A vacuum pump sits in a well on the right of the chassis and needs a lid, 150 a year. Dimensions run from the front axle (x) and the middle plane (y).

- The lid rests on a centre tube, y = 0 to 50, and a side rail, y = 155 to 195. Their tops are level.
- The rail has M4 threads at x = 600 and 715, y = 175. From x = 755 its outer edge turns inwards at 45 degrees.
- A cross tube ends at x = 512.
- The mast's front face is at x = 805, 50 mm to each side. Cables rise in the 45 mm ahead of it.
- Counterweights hang 18 mm above the rail from x = 795 and stay on during service.
- The left lid meets this one at y = 0.
- A support leg folds back alongside the rail. Its roller fork then stands up to 32 mm above the rail's top, just outside the rail and from x = 790 on.
- The well's floor has a 10 mm drain.

Expect rain, and tools of up to 200 N laid on it.

The counterweights overhang the well, so the cover cannot lift straight off. A flat sheet without flanges can be raised a little and slid out sideways. The support leg must be swung out first: folded back, its fork stands higher than the 16 mm that the sheet can rise under the counterweights.

I use 2 mm DC01, laser-cut and powder coated. It spans only 123 mm between the flat tops of tube and rail, whose corners are rounded by 10 and 8 mm. With 200 N carried by a 100 mm wide strip, the stress is 92 MPa, so it needs no ribs.

The edge stays 10 mm inside the rail's outer face and follows its 45 degree turn. A slot from x = 760, reaching 70 mm from the middle, leaves room for the mast and the rising cables. A rubber guard, 60 mm long, is glued over the slot's front edge, so that the cables don't chafe on it. The slot leaves 20 mm open beside the centre tube. Rain gets in there, behind the pump, and leaves by the well's drain. The front edge starts at 516, clear of the cross tube, and the inner edge stops 0.5 mm short of the middle, which keeps the two covers from binding.

Two 4.8 mm holes take the M4 screws with some play.

The lid's tail is rounded to a 4 mm radius and ends at x = 860, still on the rail. Left plain, it would run out to a sharp 45 degree point at x = 866, y = 70, which can cut whoever slides the lid out.

CAD program (CadQuery, mm):

```python
"""Right deck cover."""

from math import cos, radians, tan
import cadquery as cq

DECK_Z = 230
HALF_WIDTH = 195
TAPER_X = 755
RAIL = (40, 100, 4)
MAST = (120, 100, 5)
PIVOT = (1096, 1085)
MAST_LEAN = 15
COVER_X, COVER_T, COVER_SCREWS = 516, 2, (600, 715)


def mast_x(z, behind=0):
    """Where a line that runs so far behind the mast's axis crosses the height z."""
    return PIVOT[0] + (z - PIVOT[1]) * tan(radians(MAST_LEAN)) + behind / cos(radians(MAST_LEAN))


RAIL_Y = HALF_WIDTH - RAIL[0] / 2
COVER_END = mast_x(DECK_Z, -MAST[0] / 2) - 45

edge, notch = HALF_WIDTH - 10, 70
half = [(COVER_X, 0.5), (COVER_X, edge), (TAPER_X - 4, edge), (TAPER_X - 4 + edge - notch, notch), (COVER_END, notch), (COVER_END, 0.5)]

result = (
    cq.Workplane("XY")
    .polyline(half)
    .close()
    .extrude(COVER_T)
    .edges("|Z")
    .edges(cq.selectors.NearestToPointSelector((COVER_END, notch, COVER_T / 2)))
    .fillet(8)
    .edges("|Z")
    .edges(">X or (<X and >Y)")
    .fillet(4)
    .faces(">Z")
    .workplane(origin=(0, 0, 0))
    .pushPoints([(x, RAIL_Y) for x in COVER_SCREWS])
    .hole(4.8)
)
```
